Inside the pole of a solar-panel brush, a cable must turn out through a window in the aluminium pole socket, while a water hose runs straight on. A liner in two halves guides both; this is the left one. Datum: tilt axis; z rearward along the pole, y downward, x to the right, in mm. The halves meet at x 0.

- The socket's bore is 19 in diameter. The window below is 19 wide, from z 27 to 63, with corners of radius 5.5.
- The 8 mm hose lies at y -3.5 and slides.
- The 7 mm cable comes from the rear at y 5.5 and leaves down and forward. It must not be pulled through, bend tighter than 20, or touch metal.
- An M4 screw crosses at y 6, z 38 and holds the liner in the socket.
- A 2.9 mm screw from the right half ends here, at y 15, z 54.
- Yearly need: 200.

At 200 a year a mould for this curved, ribbed channel would not pay. Sintered PA12 needs none, and is smooth and tough enough for a cable to bear on.

The cable's channel bends through 55 degrees on a 24 mm radius. Four round ribs along the bend bite 0.5 mm into the jacket and hold it against a tug. The channel ends in a spout 13 mm across, with 3 mm of wall, which reaches past the socket's metal edge. Its mouth is rounded at 2 mm, since the cable swings there as the pole tilts.

The hose has a plain 8.6 mm channel, so it slides, and its mouths are rounded too. Outside, the liner follows bore and window with 0.2 mm of play. The cross screw passes through a 4.5 mm hole. The closing screw cuts its own thread in a 2.3 mm pilot.

The part in OpenSCAD (millimetres):

```openscad
// Left liner.

$fn = 96;

eps = 0.01;

TUBE_D = 8;
// round ribs bite so deep into the cable; the spout's mouth and the hose's two are rounded
RIB_R = 0.8;
RIB_BITE = 0.5;
LIP_R = 1;
SOCKET_D = 38;
WAY_D = 19;
WINDOW_START = 27;
WINDOW_END = 63;
WINDOW_R = 5.5;
LINER_PLAY = 0.2;
// where they lie in the pole
CABLE_RISE = -5.5;
HOSE_RISE = 3.5;
HOSE_PLAY = 0.6;
BEND_START = 60;
BEND_R = 24;
BEND_ANGLE = 55;
SPOUT_D = 13;
SPOUT_L = 11;
CABLE_RIBS = [10, 20, 30, 40];  // degrees along the bend
LINER_SCREW = [6, 38];
CLOSER = [15, 54];
LINER_T = WAY_D / 2 - LINER_PLAY;
CABLE_D = 7;
CLEARANCE = 4.5;  // M4

// What rounds the mouth of a hole that runs from z = 0 along z.
module bell(d, lip) {
    rotate_extrude()
        difference() {
            translate([0, -eps]) square([d / 2 + lip, lip + eps]);
            translate([d / 2 + lip, lip]) circle(lip);
        }
}

// A ring about z that bites into a hose or cable of this size.
module rib(d) {
    rotate_extrude()
        translate([d / 2 - RIB_BITE + RIB_R, 0]) circle(RIB_R);
}

module window(inset = 0) {
    translate([0, (WINDOW_START + WINDOW_END) / 2])
        offset(r = WINDOW_R)
            square([WAY_D - 2 * inset - 2 * WINDOW_R,
                    WINDOW_END - WINDOW_START - 2 * inset - 2 * WINDOW_R], center = true);
}

// Places children so far round the cable's bend in the liner, with z along the way out from there.
module cable_way(angle) {
    translate([0, BEND_R - CABLE_RISE, BEND_START])
        rotate([angle, 0, 0])
            translate([0, -BEND_R, 0])
                rotate([180, 0, 0])
                    children();
}

module cable() {
    entry_l = WINDOW_END - LINER_PLAY - BEND_START;
    cable_way(0)
        translate([0, 0, -entry_l - eps]) cylinder(d = CABLE_D, h = entry_l + 2 * eps);
    translate([0, BEND_R - CABLE_RISE, BEND_START])
        rotate([90, 0, 90])
            rotate([0, 0, 180])
                rotate_extrude(angle = BEND_ANGLE, $fn = 240)
                    translate([BEND_R, 0]) circle(d = CABLE_D, $fn = 96);
    cable_way(BEND_ANGLE)
        translate([0, 0, -eps]) cylinder(d = CABLE_D, h = SPOUT_L + 2 * eps);
}

module liner_body() {
    intersection() {
        linear_extrude(WINDOW_END) {
            circle(LINER_T);
            translate([-WAY_D / 2, 0]) square([WAY_D, SOCKET_D / 2]);
        }
        rotate([90, 0, 0])
            linear_extrude(2 * SOCKET_D, center = true) window(LINER_PLAY);
    }
    cable_way(BEND_ANGLE) cylinder(d = SPOUT_D, h = SPOUT_L);
}

module liner_half() {
    front = WINDOW_START + LINER_PLAY;
    rear = WINDOW_END - LINER_PLAY;
    hose = TUBE_D + HOSE_PLAY;
    difference() {
        union() {
            difference() {
                liner_body();
                cable();
                cable_way(BEND_ANGLE)
                    translate([0, 0, SPOUT_L])
                        rotate([180, 0, 0]) bell(CABLE_D, 2 * LIP_R);
            }
            for (angle = CABLE_RIBS)
                cable_way(angle) rib(CABLE_D);
        }
        translate([0, -HOSE_RISE, 0]) {
            cylinder(d = hose, h = WINDOW_END);
            translate([0, 0, front]) bell(hose, LIP_R);
            translate([0, 0, rear]) rotate([180, 0, 0]) bell(hose, LIP_R);
        }
        translate([-WAY_D, LINER_SCREW[0], LINER_SCREW[1]])
            rotate([0, 90, 0]) cylinder(d = CLEARANCE, h = 2 * WAY_D);
        // the other half
        translate([0, -SOCKET_D, 0]) cube([WAY_D, 2 * SOCKET_D, 2 * WINDOW_END]);
    }
}

difference() {
    liner_half();
    // pilot of a 2.9 screw
    translate([eps, CLOSER[0], CLOSER[1]])
        rotate([0, -90, 0]) cylinder(d = 2.3, h = LINER_T + 2 * eps);
}
```
